This part swivels endlessly under a floor robot and carries its driven axle.
- Datum: floor, on the swivel's axis; axle along x at z = 11.
- Gearbox above: greased PA6 face at z = 26.95, with a 9 mm boss down to z = 25.4 and a bore of about 6.2 mm for the swivel, up to z = 34.
- A 3 mm upright shaft runs through on the axis.
- Two mitre gears, 13.8 mm across, with their apex at the crossing; their hubs are 6 mm across and end 8.2 mm from it. The teeth push them outward.
- Axle journals: 3 mm. Wheels: 22 mm across, inner faces at x = ±9.8.
- Well around it: 37 mm across at z = 23.
- A cover closes the gears from below, after the axle is laid in. Its two ears are 1.5 mm thick, with their undersides at z = 9.5, and their windows for hooks reach out to y = ±12.25.
- Load: 1.8 N of weight. The swivel must hold against 2 mN·m, but give way well under 24.
- Hair and dust from below. 200,000 a year.

Swivel, axle bearings and gear case must line up, so they are one moulding. Greased acetal runs well on nylon and steel, and its spring suits snap hooks.

The swivel's friction holds the heading, so its radius matters. A raised ring, 19.6 mm across with a 1.2 mm wall, bears on the gearbox. Greased, acetal on nylon has a friction of about 0.1: 1.8 N x 0.1 x 9.2 mm = 1.7 mN·m, 0.3 short of the 2 needed, and the cage could lose its heading. So the ring runs dry, with grease only on the neck and shaft, and the gearbox's designer is asked to leave the face above it dry too, from the 9 mm boss outward: at about 0.18 they give 1.8 N x 0.18 x 9.2 mm = 3.0 mN·m, still well under 24. A 6 mm neck centres the cage, and the upright shaft runs in its 3.15 mm bore.

A disc of 35.6 mm closes the well against hair with a 0.7 mm gap, and clears the tyres by 1 mm.

Below it, a case with 1.3 mm walls covers the upper half of the gears. It ends at the axle's centre in half bearings, so the finished axle drops in. A boss 0.1 mm behind the upright gear's hub takes its thrust. Two hooks, 1.2 mm thick and over 13 mm long, hold the cover. Windows in the disc let the mould form their barbs; these two holes, 6 x 2.2 mm, still let some hair up to the outside of the raised ring.

CAD program (FreeCAD, mm):

```python
"""Cage."""

import FreeCAD as App
import Part
from FreeCAD import Vector
from math import radians, tan

WALL = 1.5
DRAFT = 1.0
FINE_DRAFT = 0.5  # on ribs, bores and guides
LEAD_IN = 0.3
SNAP_PLAY = 0.15
JOURNAL_BORE = 3.15
END_PLAY = 0.1
BEVEL_HUB = 8.2
BEVEL_HUB_D = 6
MOTOR_FLATS = 15.1
MOTOR_Z = 36
BOX_FLOOR = MOTOR_Z - MOTOR_FLATS / 2
WHEEL_D = 22
TRACK = 24
WHEEL_HUB_W = 4.4
AXLE_Z, AXLE_L = WHEEL_D / 2, TRACK + WHEEL_HUB_W
DISC_D = 35.6
DISC_Z = 23
NECK_D = 6
NECK_Z = 34
THRUST_D, THRUST_WALL = 19.6, 1.2  # left dry, its friction, 3 mN m, holds the heading against the 2 mN m of travel and gives way at a wall
CASE_L, CASE_W, CASE_WALL, CASE_Z = 19.2, 17.2, 1.3, 2.4
CASE_HOOK_Y, CASE_HOOK_W, CASE_HOOK_T, CASE_BARB, HOOK_WINDOW = 12.2, 5, 1.2, 0.6, 2.2
CASE_EAR_Z = AXLE_Z - WALL
Z_AXIS = Vector(0, 0, 1)


def lean(height, draft=DRAFT):
    return abs(height) * tan(radians(draft))


def post(d, z0, z1, draft=DRAFT):
    """A round boss or hole, d across at z0, that narrows by its draft toward z1."""
    radii = d / 2, d / 2 - lean(z1 - z0, draft)
    if z1 < z0:
        radii = radii[::-1]
    return Part.makeCone(*radii, abs(z1 - z0), Vector(0, 0, min(z0, z1)))


def rectangle(length, width, z, radius=0):
    """A centred rectangular wire at height z, with rounded corners if radius is given."""
    x, y = length / 2 - radius, width / 2 - radius
    corners = [Vector(x, y, z), Vector(-x, y, z), Vector(-x, -y, z), Vector(x, -y, z)]
    if not radius:
        return Part.makePolygon(corners + corners[:1])
    arcs = [Part.makeCircle(radius, corner, Z_AXIS, 90 * i, 90 * i + 90) for i, corner in enumerate(corners)]
    edges = []
    for arc, following in zip(arcs, arcs[1:] + arcs[:1]):
        side = Part.makeLine(arc.valueAt(arc.LastParameter), following.valueAt(following.FirstParameter))
        edges += [arc, side]
    return Part.Wire(edges)


def slab(length, width, z0, z1, radius=0, draft=DRAFT):
    """A rib, block or pocket, length by width at z0, that narrows by its draft toward z1."""
    inset = lean(z1 - z0, draft)
    start = rectangle(length, width, z0, radius)
    end = rectangle(length - 2 * inset, width - 2 * inset, z1, radius - inset if radius else 0)
    return Part.makeLoft([start, end], True, True)


def bore(d, z0, z1):
    """A hole from z0 up to z1, with a lead-in at z0."""
    hole = Part.makeCylinder(d / 2, z1 - z0, Vector(0, 0, z0))
    return hole.fuse(post(d + 2 * LEAD_IN, z0, z0 + LEAD_IN, 45))


def half_turn(shape):
    return shape.rotated(Vector(0, 0, 0), Z_AXIS, 180)


CASE_BARB_Z = CASE_EAR_Z - SNAP_PLAY
DISC_WINDOW_Y = CASE_HOOK_Y - 0.1 + HOOK_WINDOW / 2


def axle_bearing():
    return Part.makeCylinder(JOURNAL_BORE / 2, AXLE_L, Vector(-AXLE_L / 2, 0, AXLE_Z), Vector(1, 0, 0))


def make_cage():
    face = CASE_HOOK_Y

    # Disc that closes the well, thrust ring that bears under the gearbox, and neck
    disc = post(DISC_D, DISC_Z, DISC_Z + WALL)
    ring = post(THRUST_D, DISC_Z + WALL, BOX_FLOOR - WALL)
    ring = ring.cut(post(THRUST_D - 2 * THRUST_WALL, DISC_Z + WALL, BOX_FLOOR - WALL, -DRAFT))
    neck_top = NECK_Z - LEAD_IN
    neck = post(NECK_D, DISC_Z + WALL, neck_top, FINE_DRAFT)
    neck = neck.makeChamfer(LEAD_IN, [e for e in neck.Edges if abs(e.CenterOfMass.z - neck_top) < 0.01])

    # Upper half of the bevel gears' case
    case = slab(CASE_L, CASE_W, AXLE_Z, DISC_Z, 2, -FINE_DRAFT)
    case = case.cut(slab(CASE_L - 2 * CASE_WALL, CASE_W - 2 * CASE_WALL, AXLE_Z, DISC_Z, 0.7, FINE_DRAFT))
    case = case.cut(axle_bearing())
    hub_z = AXLE_Z + BEVEL_HUB + END_PLAY
    hub = post(BEVEL_HUB_D, hub_z, DISC_Z, -DRAFT)
    hub = hub.cut(bore(JOURNAL_BORE, hub_z, DISC_Z))

    cage = disc.multiFuse([ring, neck, case, hub]).removeSplitter()
    cage = cage.cut(post(JOURNAL_BORE, DISC_Z, NECK_Z, -FINE_DRAFT))

    # Hooks for the cover, each under a window in the disc
    points = [(face - CASE_HOOK_T - 0.1, DISC_Z), (face - 0.1, DISC_Z), (face, CASE_BARB_Z),
              (face + CASE_BARB, CASE_BARB_Z), (face + CASE_BARB, CASE_BARB_Z - 0.5),
              (face - 0.1, CASE_BARB_Z - 2.2), (face - CASE_HOOK_T + 0.2, CASE_BARB_Z - 2.2)]
    profile = Part.makePolygon([Vector(-CASE_HOOK_W, y, z) for y, z in points + points[:1]])
    hook = Part.Face(profile).extrude(Vector(2 * CASE_HOOK_W, 0, 0))
    hook = hook.common(slab(CASE_HOOK_W, DISC_D, DISC_Z, CASE_Z, draft=FINE_DRAFT))
    cage = cage.multiFuse([hook, half_turn(hook)]).removeSplitter()

    window = slab(CASE_HOOK_W + 1, HOOK_WINDOW, DISC_Z, DISC_Z + WALL, draft=-DRAFT)
    window = window.translated(Vector(0, DISC_WINDOW_Y, 0))
    return cage.cut(window).cut(half_turn(window)).removeSplitter()


result = make_cage()
Part.show(result)
```
